The last gear stage of a robot's wrist turns the welding torch, and this is its driving pinion. It sits on the 8 mm end of a shaft, against a 12 mm shoulder that serves as datum. The shaft's end lies 9.8 mm from the shoulder and has an M3 thread; a 3 mm wide key, 7 mm long, lies between 1.5 and 8.5 mm. The mating gear has 90 teeth, module 1, 20°, at 54 mm centre distance, and is 8 mm wide, from 1.5 to 9.5 mm. The pocket round the pinion is 25.5 mm across. Peak torque is 3 N m at up to 510 rpm, in grease, in both directions and with little play. 3,000 are needed per year.

The centre distance settles the teeth: 2 × 54 − 90 = 18, of module 1. The tips lie on 20 mm, so the pinion passes into its pocket.

At 3 N m the pitch circle carries 333 N. Over the 8 mm of contact that is about 134 N/mm² in bending, on flanks that reverse all the time. Hence 16MnCr5, hobbed and case hardened, with the bore ground afterwards so that the teeth run true to the shaft. Each tooth is thinned by only 0.025 mm to keep the play small.

The pinion is 10 mm long. It covers its mate on both sides and stands 0.2 mm beyond the shaft's end, so a washer and an M3 screw clamp it against the shoulder.

The keyway comes close to the teeth. One tooth is placed over its middle, and 2.1 mm of metal is left between the keyway's corners and the root circle.

The model, in build123d:

```python
"""Twist pinion, drawn about the shaft's axis at its height in the wrist.

The face on the shaft's shoulder lies at z = -148.5, and the shaft's end points to -z.
"""

from collections import namedtuple
from math import acos, atan2, cos, degrees, hypot, pi, radians, sin, sqrt, tan
from build123d import *

CUT = Mode.SUBTRACT
X, Y, Z = Vector(1, 0, 0), Vector(0, 1, 0), Vector(0, 0, 1)
PLUG = 9.728  # pipe thread R 1/8, ISO 7-1
PITCH = {3: 0.5, 4: 0.7, 5: 0.8, 6: 1, 8: 1.25, 10: 1.5, 12: 1.75, 16: 2, 20: 2.5, PLUG: 0.907}
LEAD_IN = 0.5


def polar(r, angle):
    return r * cos(radians(angle)), r * sin(radians(angle))


def facing(at, way):
    """A frame with its z along way."""
    across = Y if abs(way.X) > 0.99 else X
    return Plane(at, x_dir=across - way * across.dot(way), z_dir=way).location


def point(frame, at):
    return (frame * Pos(*at)).position


def direction(frame, way):
    return point(frame, way) - frame.position


def pilot(c):
    """Diameter and depth of the hole that is drilled before a tap or a reamer."""
    if "tap" in c.kind:
        return round(c.d - PITCH[c.d] + 0.001, 1), c.depth + 2 * PITCH[c.d] * (c.kind == "tap")
    return c.d - (0.2 if c.d < 10 else 0.4), c.depth + (c.kind == "blind ream")


def machine(features):
    """Cuts the features out of the part that is being built."""
    tools = []
    for c in features:
        plane = Plane(facing(c.at, c.way))
        if c.kind == "face":
            tools.append(Solid.make_box(*c.d, c.depth, Plane(plane.location * Pos(-c.d[0] / 2, -c.d[1] / 2, -c.depth))))
            continue
        r = c.d / 2
        side = [(r, 0), (r, -c.depth), (0, -c.depth)]
        if c.kind in ("tap", "blind ream"):
            core, floor = pilot(c)[0] / 2, pilot(c)[1]
            side[2:] = [(core, -c.depth), (core, -floor), (0, -floor - core * tan(radians(20)))]
        if c.kind == "fit":
            side[:1] = [(r + LEAD_IN, 0), (r, -LEAD_IN)]
        half = Face(Wire.make_polygon([plane.from_local_coords((u, 0, v)) for u, v in [(0, 0), *side]]))
        tools.append(Solid.revolve(half, 360, Axis(c.at, c.way)))
    if tools:
        add(tools, mode=CUT)


def corners(points, r=0):
    """The corner circles of an anticlockwise polygon; a point may give its own radius."""
    circles = []
    for a, b, c in zip(points[-1:] + points[:-1], points, points[1:] + points[:1]):
        into, out = (Vector(b[:2]) - Vector(a[:2])).normalized(), (Vector(c[:2]) - Vector(b[:2])).normalized()
        radius = b[2] if len(b) > 2 else r
        centre = Vector(b[:2]) + (out - into).normalized() * (radius / sqrt((1 + into.dot(out)) / 2))
        circles.append((centre.X, centre.Y, radius if into.cross(out).Z > 0 else -radius))
    return circles


def oblong(u0, u1, v0, v1, r=0):
    return corners([(u0, v0), (u1, v0), (u1, v1), (u0, v1)], r)


def straights(circles, grow=0):
    """The straights of a band laid anticlockwise round circles (x, y, r); a negative r is a hollow corner."""
    lines = []
    for (x0, y0, r0), (x1, y1, r1) in zip(circles, circles[1:] + circles[:1]):
        out = Vector(polar(1, degrees(atan2(y1 - y0, x1 - x0) - acos((r0 - r1) / hypot(x1 - x0, y1 - y0)))))
        lines.append((Vector(x0, y0) + out * (r0 + grow), Vector(x1, y1) + out * (r1 + grow)))
    return lines


def outline(circles, plane=Plane.XY, grow=0):
    """A sketch of that band, grown all round by grow."""
    lines = straights(circles, grow)
    with BuildSketch(plane) as sketch:
        with BuildLine():
            for (a, b), (c, d) in zip(lines, lines[1:] + lines[:1]):
                Line(a, b)
                if (c - b).length > 1e-6:
                    TangentArc(b, c, tangent=b - a)
        make_face()
    return sketch.sketch


def across(axis, at):
    """The sketch plane square to an axis: (y, z) on x, (x, z) on y, (x, y) on z."""
    return {"x": Plane.YZ.offset(at), "y": Plane.XZ.offset(-at), "z": Plane.XY.offset(at)}[axis]


def slab(circles, axis, start, end, mode=Mode.ADD, grow=0, edge=(0, 0)):
    """Extrudes an outline along an axis; edge rounds its rims at the start and at the end."""
    way = {"x": X, "y": Y, "z": Z}[axis] * (1 if end > start else -1)
    with BuildPart() as feature:
        extrude(outline(circles, across(axis, start), grow), amount=abs(end - start), dir=way)
        for k, r in zip((0, -1), edge):
            if r:
                fillet(feature.faces().sort_by(Axis((0, 0, 0), way))[k].edges(), r)
    add(feature.part, mode=mode)


def turned(profile, frame=Location(), mode=Mode.ADD):
    """Revolves a profile of (diameter, z) about z; a third figure chamfers that corner, or rounds it if negative."""
    with BuildSketch(Plane.XZ) as half:
        with BuildLine():
            Polyline(*[(p[0] / 2, p[1]) for p in profile], close=True)
        make_face()
        for d, z, size in (p for p in profile if len(p) > 2):
            corner = half.vertices().sort_by_distance((d / 2, z))[0]
            if size > 0:
                chamfer(corner, size)
            else:
                fillet(corner, -size)
    revolve(frame * half.sketch, Axis(frame.position, direction(frame, Z)), mode=mode)


def gear_teeth(module, teeth, z0, z1, backlash):
    """Cuts involute teeth of 20 degrees into a blank, one of them on +x."""
    r, base = module * teeth / 2, module * teeth / 2 * cos(radians(20))
    root, tip = r - 1.25 * module, r + 1.1 * module
    roll = lambda radius: tan(acos(base / radius)) - acos(base / radius)
    half = lambda radius: degrees((pi - 2 * backlash) * module / (4 * r) + roll(r) - roll(max(radius, base)))
    flank = lambda radius, side, turn=0: polar(radius, side * half(radius) + turn)
    with BuildLine() as tooth:
        for side in (1, -1):
            ThreePointArc(*[flank(radius, side) for radius in (max(root, base), r, tip)])
            if base > root:
                Line(flank(root, side), flank(base, side))
        Line(flank(tip, -1), flank(tip, 1))
        Line(flank(root, 1), flank(root, -1, 360 / teeth))
    wheel = Wire([edge.rotate(Axis.Z, 360 * k / teeth) for k in range(teeth) for edge in tooth.edges()])
    extrude(Pos(0, 0, z0) * Face(Wire.make_circle(tip + module), [wheel]), amount=z1 - z0, dir=Z, mode=CUT, clean=False)


def keyway(shaft, z0, z1, mode=CUT):
    """A hub's keyway on +x, or the key itself."""
    width, over = KEYS[shaft]
    slab(oblong(0, shaft / 2 + over - (0 if mode == CUT else 0.2), -width / 2, width / 2), "z", z0, z1, mode)


TWIST_BACKLASH = 0.025
KEYS = {8: (3, 1.4), 16: (5, 2.3), 19: (6, 2.8)}  # shaft: key width, depth in the hub
TWIST_MODULE = 1
TWIST_TEETH = (18, 90)
SHAFT_Z = (-158.5, -7)
PINION_TOP = -148.5
Round = namedtuple("Round", "profile features teeth key", defaults=((), None, None))


def round_piece(profile, features=(), teeth=None, key=None):
    with BuildPart() as piece:
        turned(profile)
        machine(features)
        if key:
            keyway(*key)
        if teeth:
            gear_teeth(*teeth)
    return piece.part


TWIST_TIPS = [TWIST_MODULE * (teeth + 2) for teeth in TWIST_TEETH]
TWIST_PINION = Round([(8, SHAFT_Z[0]), (TWIST_TIPS[0], SHAFT_Z[0], 0.5), (TWIST_TIPS[0], PINION_TOP, 0.5), (8, PINION_TOP, 0.5)], (), (TWIST_MODULE, TWIST_TEETH[0], SHAFT_Z[0], PINION_TOP, TWIST_BACKLASH), (8, SHAFT_Z[0], PINION_TOP))

result = round_piece(*TWIST_PINION)
```
